You're doing the lower half of a robot's head shell, 150 a year. It splits from the upper half at a level seam; take that seam and the neck's vertical axis as datums.

At the seam the head is 256 mm wide and reaches 132 mm behind the axis. Nothing may hang below 104 mm, where the shoulders begin. The head turns over a fixed collar of 66 mm radius, whose top is 90 mm below the seam, with screw heads 2.2 mm high on it. A 55 mm spindle that turns with the head comes up through the middle. It carries a 3 mm metal frame, underside 55 mm below the seam, and your shell hangs from that: the frame has four 4.8 mm holes on a 52 mm radius, straight ahead of the axis, behind it and to each side.

Round ears, 100 mm across, sit on the seam 11 mm behind the axis. A face visor, 220 mm wide and reaching 79 mm below the seam, fills the front; its rear edge is 93 mm ahead of the axis and needs support. Painted finish.

A doubly curved shell with screw bosses and a ledge inside suits injection moulding, even at 150 a year, since one shot makes them all. ABS takes paint well. The wall is 3 mm.

Everything opens along the neck's axis. The sides have 3 degrees of draft, and the ear notches and visor opening run out into the seam, so the tool needs no slides.

A recess of 69 mm radius swallows the collar with 3 mm round it. Its roof, 85 mm below the seam, stays nearly 3 mm over the screw heads, and a 58 mm hole passes the spindle.

Four bosses rise from that roof to the frame. They are 7.6 mm across with 3.3 mm pilots for 4.2 mm tapping screws, driven down through the frame, so no screw shows.

At the chin a rib, 150 mm long and 2.2 mm thick, reaches 5 mm in behind the visor's edge. The visor has a 0.6 mm gap round it.

The part in build123d (millimetres):

```python
"""Lower head, drawn upside down.

The seam lies at z = 0, the neck's axis at y = 55, and the face looks to -y. HEAD_Z, RECESS_Z and FRAME_Z are heights over the floor on which the robot stands.
"""

import functools
import math
from bisect import bisect
from itertools import accumulate
from build123d import *

WALL = 3  # plastic shells
SIDES = (1, -1)  # left, right
FRONT = (0, -1, 0)
LEFT = (1, 0, 0)
ON_BASE, UNDER_TOP = (Align.CENTER, Align.CENTER, Align.MIN), (Align.CENTER, Align.CENTER, Align.MAX)


def polar(radius, angle, x=0, y=0):
    return x + radius * math.cos(math.radians(angle)), y + radius * math.sin(math.radians(angle))


def facing(point, normal, across=None):
    """A place whose z axis is the normal."""
    return Location(Plane(origin=point, x_dir=across, z_dir=normal))


NECK_Y = 55
NECK_R = 66
COLLAR_HOLE_D = 58
BOSS_D = 7.6
TAPPING_PILOT = 3.3
HEAD_Z, HEAD_FULLNESS, HEAD_DRAFT, HEAD_SEAM = 1277, 2.75, 3, 0.2
HEAD_ROWS = [(-66, 14, 10), (-64.5, 45, 32), (-60, 74, 53), (-52, 96, 69), (-41, 110, 79), (-22, 119, 90), (5, 125, 99), (35, 128, 103), (65, 128, 103), (102, 126, 100), (138, 113, 88), (166, 87, 66), (181, 51, 39), (186, 22, 17), (187.5, 4, 3)]
VISOR = (110, 79)
VISOR_BACK = -38
VISOR_GAP = 0.6
VISOR_LEDGE, VISOR_LEDGE_DRAFT = (150, 2.2, 5), 1  # long, thick, deep
EAR_Y = 66
EAR_D = 100
EAR_OUT = 129
RECESS_R, RECESS_Z = NECK_R + 3, 1192
FRAME_Z = 1222
FRAME_BOSSES = [polar(52, a) for a in (0, 90, 180, 270)]


def even(rows, count):
    """Rows at even steps, on curves that pass through the given ones and never overshoot them."""
    steps = [math.hypot(b[0] - a[0], max(abs(v - u) for u, v in zip(a[1:4], b[1:4]))) for a, b in zip(rows, rows[1:])]
    rates = [[(v - u) / h for u, v in zip(a, b)] for a, b, h in zip(rows, rows[1:], steps)]
    slopes = [rates[0], *([2 * p * q / (p + q) if p * q > 0 else 0 for p, q in zip(a, b)] for a, b in zip(rates, rates[1:])), rates[-1]]
    out = []
    for i in range(count):
        s, k = i * sum(steps) / (count - 1), 0
        while k < len(steps) - 1 and s > steps[k]:
            s, k = s - steps[k], k + 1
        t, h = s / steps[k], steps[k]
        out.append([(1 + 2 * t) * (1 - t) ** 2 * a + t * (1 - t) ** 2 * h * p + t * t * (3 - 2 * t) * b + t * t * (t - 1) * h * q for a, b, p, q in zip(rows[k], rows[k + 1], slopes[k], slopes[k + 1])])
    return out


def laid(rows, count, wall):
    """Even rows (place, from, to, height, ...) of the surface that lies one wall inside the given one."""
    fine, out = even(rows, 4 * count + 1), []
    for k in range(0, len(fine), 4):
        a, row, b = fine[max(k - 1, 0)], fine[k], fine[min(k + 1, len(fine) - 1)]
        flares = [way * (b[i] - a[i]) / (b[0] - a[0]) for i, way in ((1, -1), (2, 1), (3, 1))]
        shift = wall * math.sin(math.atan(sum(flares) / 3))
        out.append([row[0] + shift, *(v - way * (wall * math.hypot(1, f) - f * shift) for v, f, way in zip(row[1:4], flares, (-1, 1, 1))), *row[4:]])
    return out


def arch(start, end, height, crown, across=2, upward=2, draft=0, whole=False):
    """A section from start to end on the x axis, highest at crown. An exponent of 2 is an ellipse, more is fuller."""
    lean, fine = math.tan(math.radians(draft)), []
    for k in range(401):
        c, s = math.cos(k * math.pi / 400), math.sin(k * math.pi / 400) if 0 < k < 400 else 0
        half, rise = (end - crown if c > 0 else crown - start), s ** (2 / upward)
        fine.append(Vector(crown + (half - lean * height * rise * (1 - rise / 2)) * math.copysign(abs(c) ** (2 / across), c), height * rise))
    run = [0, *accumulate((b - a).length for a, b in zip(fine, fine[1:]))]
    spots = [(bisect(run, s := run[-1] * k / 16) - 1, s) for k in range(1, 16)]
    points = [fine[0], *(fine[i] + (fine[i + 1] - fine[i]) * ((s - run[i]) / (run[i + 1] - run[i])) for i, s in spots), fine[-1]]
    ways = [Vector(-lean, way).normalized() * (run[-1] / 16) for way in SIDES]
    upper = Edge.make_spline(points, ways, parameters=list(range(17)), scale=False)
    return Face(Wire([upper, upper.rotate(Axis.Z, 180) if whole else Edge.make_line(points[-1], points[0])]))


def lofted(sections):
    with BuildPart() as body:
        loft(sections)
    return body.part


@functools.cache
def head_body(wall=0, whole=False):
    """The head above its seam, which lies at z = 0."""
    rows = laid([(y, -x, x, high) for y, x, high in HEAD_ROWS], 30, wall)
    return lofted([Plane.XZ.offset(-y) * arch(a, b, high, 0, HEAD_FULLNESS, HEAD_FULLNESS, HEAD_DRAFT, whole) for y, a, b, high in rows])


def turned(profile):
    """The half section of a round piece, from (radius, z) points."""
    with BuildSketch(Plane.XZ) as section:
        Polygon(*profile, align=None)
    return section.sketch


def through(places, d, depth=12):
    """Drills along the places' z axes, to that depth on both sides."""
    return [place * Solid.make_cylinder(d / 2, 2 * depth, Plane.XY.offset(-depth)) for place in places]


def boss(length, pilot=TAPPING_PILOT, d=BOSS_D):
    """A boss for a tapping screw, cored down to the wall, with its mouth at the origin and its root up z."""
    with BuildPart() as pillar:
        revolve(turned([(pilot / 2, 0), (d / 2, 0), (d / 2 + length / 100, length), (pilot / 2 - length / 108, length)]), Axis.Z)
    return pillar.part


def visor_room(gap=0):
    with BuildPart() as room:
        extrude(Plane.XZ.offset(20) * arch(-VISOR[0] - gap, VISOR[0] + gap, VISOR[1] + gap, 0, HEAD_FULLNESS, HEAD_FULLNESS, HEAD_DRAFT, True), 60, dir=FRONT)
    return room.part


@functools.cache
def visor_ledge():
    """The rib in each shell on which the visor's rim lies, at the brow and at the chin."""
    with BuildPart() as rib:
        with BuildSketch(Plane((0, VISOR_BACK, VISOR[1] + WALL))):
            Rectangle(*VISOR_LEDGE[:2], align=(Align.CENTER, Align.MIN))
        extrude(amount=-VISOR[1] / 2, taper=VISOR_LEDGE_DRAFT)
        add(visor_room(-VISOR_LEDGE[2]), mode=Mode.SUBTRACT)
    return rib.part


def head_openings():
    """The room for the visor and both ears."""
    return [visor_room(VISOR_GAP) - visor_ledge(), *through([facing((side * EAR_OUT, EAR_Y, 0), LEFT) for side in SIDES], EAR_D + 0.4, 22)]


RECESS_DEPTH, FRAME_DEPTH = HEAD_Z - HEAD_SEAM - RECESS_Z, HEAD_Z - HEAD_SEAM - FRAME_Z


@functools.cache
def lower_body():
    """The lower shell lies upside down: its recess for the neck looks up."""
    with BuildPart() as body:
        add(head_body())
        with Locations((0, NECK_Y, RECESS_DEPTH)):
            Cone(RECESS_R, RECESS_R + 1, 25, align=ON_BASE, mode=Mode.SUBTRACT)
            Cylinder(COLLAR_HOLE_D / 2, WALL, align=UNDER_TOP, mode=Mode.SUBTRACT)
    return body.part


@functools.cache
def lower_room():
    with BuildPart() as room:
        add(head_body(WALL))
        add(visor_ledge(), mode=Mode.SUBTRACT)
        with Locations((0, NECK_Y, RECESS_DEPTH - WALL)):
            Cone(RECESS_R + WALL, RECESS_R + WALL + 1, 25, align=ON_BASE, mode=Mode.SUBTRACT)
        with Locations(*[(x, NECK_Y + y, FRAME_DEPTH) for x, y in FRAME_BOSSES]):
            add(boss(RECESS_DEPTH - FRAME_DEPTH), mode=Mode.SUBTRACT)
    return room.part


with BuildPart() as shell:
    add(lower_body())
    add(lower_room(), mode=Mode.SUBTRACT)
    add(head_openings(), mode=Mode.SUBTRACT)

result = shell.part
```
